We need packing between a boat's battery and its transom, in a closed hull that is reached only through a 208 mm round hatch above the battery.

Datum: the battery's aft face, on the hull's centreline, at the inside of the bottom. The transom is 103 mm aft and the deck 157.6 mm up. The battery is 65 mm wide and stands on a 20 mm floor. Beside it to starboard, on the same floor, lies a radio 52 mm wide and 42 mm high, which runs 34 mm further aft than the battery. Two plugs stick out up to 26 mm from its end, centred 41 mm up, with their leads rising: one 15 mm across at 45.5 mm to starboard, and a smaller one at 71.5 mm.

The radio is lowered in after your part and must not slide aft onto its plugs. Nothing may come loose in a capsize. 300 a year, no tooling.

Closed-cell polyethylene foam, routed from 75 mm plank, needs neither tooling nor fixings. The block is 106 mm long, so it presses 1 to 2 mm into both battery and transom.

Only a 30 mm post at the transom reaches the deck. It is 2 mm too tall and wedges there, which keeps the block down in a capsize. The rest steps down to 75 mm, so the radio can be lowered in over it.

The block runs from 13 mm port to 62 mm starboard, across the radio's path. A rebate 29.5 mm deep in its starboard face therefore starts in line with the battery's side and takes the inner part of the radio's end and the larger plug. Behind the radio the rebate's floor rises to a sill, 10 mm higher than the radio's underside. The sill stops the metal case, while the plug passes 3.5 mm above it. In plan the block fits the hatch easily.

CAD program (CadQuery, mm):

```python
"""Aft block, drawn in side view.

x runs forward, and the battery's aft face is at x = -365. y runs up, and the inside of the bottom is at y = 3.2.
z runs to starboard from the block's port face, which lies 13 mm to port of the centreline.
"""

import math
import cadquery as cq

WALL = 3.2
AFT_DECK = 164
BATTERY = (151, 65, 94)
BATTERY_X = -289.5
RADIO = (185, 52, 42)
LINER_X, END_Y = (-470, -109), 13  # LINER_X[0] is the block's aft end, a little into the transom (LINER_X[1] is not used here); END_Y is its port face, from the centreline
FOAM_T = 20
BLOCK_T = 75
FOAM_R = 9
FOAM_GRIP = 1
DECK_GRIP = 2
STEP_Z, POST_W, SILL_H = 78, 30, 10  # the block steps down to let the radio pass, and a sill stops it below its plugs
FOAM_TOP = WALL + FOAM_T
BAY_X = (BATTERY_X - BATTERY[0] / 2, BATTERY_X + BATTERY[0] / 2)
RADIO_BACK = BAY_X[1] - RADIO[0]
REBATE_DEPTH = BLOCK_T - END_Y - BATTERY[1] / 2


def plan(corners):
    """A face from corners (x, y, radius)."""
    points = [c[:2] for c in corners]
    outline = cq.Sketch().polygon(points + points[:1])
    for x, y, radius in corners:
        if radius:
            outline.reset().vertices(cq.selectors.NearestToPointSelector((x, y, 0))).fillet(radius)
    return outline.reset()


def end_outline(face, back, deck):
    """From the battery's face to the transom, with a post up to the deck."""
    way, top = math.copysign(1, back - face), deck - WALL + DECK_GRIP
    face, post = face - way * FOAM_GRIP, back - way * POST_W
    return plan([(face, WALL, 0), (back, WALL, 6), (back, top, 6), (post, top, 0), (post, STEP_Z, FOAM_R), (face, STEP_Z, 6)])


def aft_block_outline():
    return end_outline(BAY_X[0], LINER_X[0], AFT_DECK)


def radio_rebate():
    """The room in the aft block for the inner part of the radio's end and its larger plug."""
    post, ahead, low, sill, high = LINER_X[0] + POST_W, BAY_X[0] + 2 * FOAM_R, FOAM_TOP - FOAM_R, FOAM_TOP + SILL_H, STEP_Z + 2 * FOAM_R
    return plan([(ahead, low, FOAM_R), (ahead, high, FOAM_R), (post, high, FOAM_R), (post, sill, FOAM_R), (RADIO_BACK, sill, 0), (RADIO_BACK, low, FOAM_R)])


outline, rebate = aft_block_outline(), radio_rebate()
block = cq.Workplane("XY").placeSketch(outline).extrude(BLOCK_T)
block = block.cut(cq.Workplane("XY", origin=(0, 0, BLOCK_T)).placeSketch(rebate).extrude(-REBATE_DEPTH))

result = block
```
